Needed: four a year, two for each machine, one at either end of a lead screw that works in sea water.

If a limit switch fails, the nut runs on and pushes a loose washer against a spring. This part must stop that washer before the nut leaves the thread, while the motor stalls with 1,100 N.

Measured along the screw from the end of its thread:

- The washer is 1.52 mm thick, with a 9.7 mm bore, and rests on the thread's end. It may move back 5 mm.
- The screw's plain length behind it is 9.4 mm across, reaches at least 85.4 mm from the thread's end, and ends in a journal of 8 mm.
- The spring surrounds the plain length, with 12.4 mm inside, and bears on a fixed ring 86.4 mm from the thread's end.

The part turns with the screw and must not rub on the spring.

The washer's rear face stops after 1.52 + 5 mm, so the sleeve begins 6.52 mm from the thread's end. It is 78.9 mm long and ends 1 mm short of the spring's ring, so it never takes over the spring's seat.

Its room is the gap between screw and spring. A 9.5 mm bore slides over the plain length with space for adhesive, and 12 mm outside leaves 0.2 mm all round to the spring. The section is 42 mm², so 1,100 N gives 26 MPa.

The sleeve is bonded on. Over its full length the joint has 2,300 mm², and the stalled drive loads it with under 0.5 MPa. A cross pin would weaken the screw for nothing.

Stainless 316 stands the sea water. The sleeve is drilled from bar and turned from both ends, which gives a square face for the washer.

The model, in build123d:

```python
"""Stop sleeve. Bonded to the screw's plain length; it takes the stalled drive's 1100 N.
z = 0 is the face that stops the washer, 6.52 mm from the thread's end; z runs away from the thread."""

from build123d import *

WASHER_T = 1.6  # ISO 7089 M6 and M8, ISO 7093 M6
RAIL_FROM = 105
BUSH_FLANGE = 1
THREAD_FROM = 194
BUFFER_T = 1.52
SPRING_FROM = RAIL_FROM + BUSH_FLANGE + WASHER_T
SPRING_L = THREAD_FROM - BUFFER_T - SPRING_FROM
OVERRUN, STOP_D, STOP_BORE = 5, 12, 9.5  # a buffer washer gives so far, then it lands on a sleeve inside its spring
STOP_L = SPRING_L - OVERRUN - 1


def ring(od, bore, z, height, mode=Mode.ADD):
    with BuildSketch(Plane.XY.offset(z)) as section:
        Circle(od / 2)
        Circle(bore / 2, mode=Mode.SUBTRACT)
    extrude(section.sketch, height, mode=mode)


d = STOP_D
wall = (STOP_D - STOP_BORE) / 2
length = STOP_L

with BuildPart() as piece:
    ring(d, d - 2 * wall, 0, length)

result = piece.part
```
